At a robot's elbow, a stub pin from each side carries a taper roller bearing. A cap on the arm's fork pushes the pin home and so sets the bearing's preload. Datum: the fork's outer face.
- The face is 168 mm across, with an 85 mm bore in its middle.
- The pin's end lies 0.5 mm below the face. A shim ring, 65 × 85 mm, fills that step.
- Six M8 threads, 18 mm deep, stand on a 128 mm circle.
- The bearing pushes the pin outward with up to 35 kN.
- Cables hang close by, so no screw head may stand proud.
- Grinding dust must stay out of the bore. Two per robot make 1,200 a year.

A flat solid disc does all of this: it closes the bore and presses on the shim without any spigot. The shim's thickness, not the cap, then decides the preload.

The disc is 160 mm across, 4 mm inside the fork's face all round. It is 14 mm thick. Counterbores 9 mm deep sink the M8 heads 1 mm below the surface, and leave 5 mm of steel beneath them. Shared by six screws, 35 kN is 5.8 kN each, or 160 MPa in the thread, which high-strength screws carry with ease.

C45 bar is turned, with a 1 mm chamfer on both rims, then counterbored and blackened.

The part in CadQuery (millimetres):

```python
"""Elbow cap."""

import cadquery as cq

CLEAR = {3: 3.4, 4: 4.5, 5: 5.5, 6: 6.6, 8: 9, 10: 11, 12: 13.5, 16: 17.5, 20: 22}
SINK = {6: 11, 8: 15, 10: 18, 12: 20, 16: 26, 20: 33}

cap = 160
cap_thick = 14

result = (
    cq.Workplane("XY")
    .circle(cap / 2)
    .extrude(cap_thick)
    .edges("%CIRCLE")
    .chamfer(1)
    # screws
    .faces(">Z")
    .workplane(origin=(0, 0, cap_thick))
    .polarArray(128 / 2, 0, 360, 6)
    .cboreHole(CLEAR[8], SINK[8], 9)
)
```
